This part joins a walking robot's foot to its ankle block, and lets the foot roll 12° each way. Two a year, the same for left and right.

Datum: the seat, below the middle of the roll axis; u outward, y to the rear. The seat is the top of the packing, two layers of 2 mm sheet under each end of the part, so it lies 4 mm above the foot.
- The axis runs along y, 37.5 mm above the seat.
- The block is 68 mm long. On each end sits a brass journal of 5.95 mm with a 0.5 mm flange against the block, then 2.3 mm of journal up to a screw head. The part turns on these, greased, with 0.3 mm of end play at each.
- Fixing to the foot: 3.5 mm screws at u 5, y ±26, and 2 mm dowels standing up at u 5, y ±20.
- A servo's mount and lug stand on the foot from u 10 outward, between y -6.5 and 16.
- Up to 100 N on one journal, with the drive stalled.

Both journals must stay in line, so I bend one U from strip rather than screw down two separate angles. The 2.3 mm journals with 0.3 mm of play ask for 2 mm metal. In 5052-H32 that bends round a 2 mm inside radius without cracking.

The legs stand 69.3 mm apart inside: 68 mm of block, two flanges and 0.15 mm a side. The 6 mm pivot holes are reamed in line after bending, since bending would throw them out. Above each hole 2.5 mm of metal remains. At 100 N that shears at 100 / (2 x 2.5 x 2) = 10 MPa.

The strip is 20 mm wide, from u -5 to 15, so it would run into the servo's mount. A notch 5.5 mm deep and 34 mm long clears the mount by 0.5 mm and leaves 14.5 mm of strip. The screw holes are 3.8 mm. The dowel holes are 2.3 mm, with lead-ins underneath, where the dowels enter.

CAD program (build123d, mm):

```python
"""Ankle bracket."""

from build123d import *

ANKLE_HEIGHT = 51.5  # ankle roll axis over the sole
PLAY = 0.15  # end play on each side of a leg of the U
BOARD = 10
BLOCK_L = 68
LEAD_IN = 0.3  # at the mouth of a hole
DOWEL_SLIP = 2.3
SHEET = 2
PACK_LAYERS = 2
ALU, BEND_R = 2, 2
KNEE_CORNER = 1
BRACKET_SCREW_Y, BRACKET_HOLE, BRACKET_PIN_Y = 26, 3.8, 20
ANKLE_BRACKET_W, ANKLE_BRACKET_U, ANKLE_BRACKET_OVER = 20, 5, 5.5  # width, middle, and length past the pivot
ANKLE_PIVOT = ANKLE_HEIGHT - BOARD - PACK_LAYERS * SHEET  # over the bracket's underside
NOTCH_W, NOTCH_L = 5.5, 34  # the ankle bracket steps over the servo's inner mount
ROLL_RUN = 6
BUSH_FLANGE_T = 0.5
BRACKET_GAP = BLOCK_L + 2 * (BUSH_FLANGE_T + PLAY)  # between the legs of a U


def u_bracket(width, middle, pivot, over):
    """A strip bent to a U that stands on z = 0; the roll axis runs along Y through its legs."""
    with BuildPart() as bracket:
        with BuildSketch(Plane.YZ.offset(middle)) as section:
            Rectangle(BRACKET_GAP + 2 * ALU, pivot + over, align=(Align.CENTER, Align.MIN))
            with Locations((0, ALU)):
                Rectangle(BRACKET_GAP, pivot + over, align=(Align.CENTER, Align.MIN), mode=Mode.SUBTRACT)
            fillet(section.vertices().group_by(Axis.Y)[1], BEND_R)
            fillet(section.vertices().group_by(Axis.Y)[0], BEND_R + ALU)
        extrude(amount=width / 2, both=True)
        with Locations((middle, -BRACKET_SCREW_Y), (middle, BRACKET_SCREW_Y)):
            Hole(BRACKET_HOLE / 2)
        with Locations(*[Plane((middle, k * BRACKET_PIN_Y, 0), z_dir=(0, 0, -1)) for k in (-1, 1)]):
            CounterSinkHole(DOWEL_SLIP / 2, DOWEL_SLIP / 2 + LEAD_IN, ALU, 90)
        with Locations(Plane((0, 0, pivot), z_dir=(0, 1, 0))):
            Hole(ROLL_RUN / 2)
    return bracket.part


with BuildPart() as bracket:
    add(u_bracket(ANKLE_BRACKET_W, ANKLE_BRACKET_U, ANKLE_PIVOT, ANKLE_BRACKET_OVER))
    with BuildSketch(), Locations((ANKLE_BRACKET_U + ANKLE_BRACKET_W / 2, 0)):
        RectangleRounded(2 * NOTCH_W, NOTCH_L, KNEE_CORNER)
    extrude(amount=ALU, mode=Mode.SUBTRACT)

result = bracket.part
```
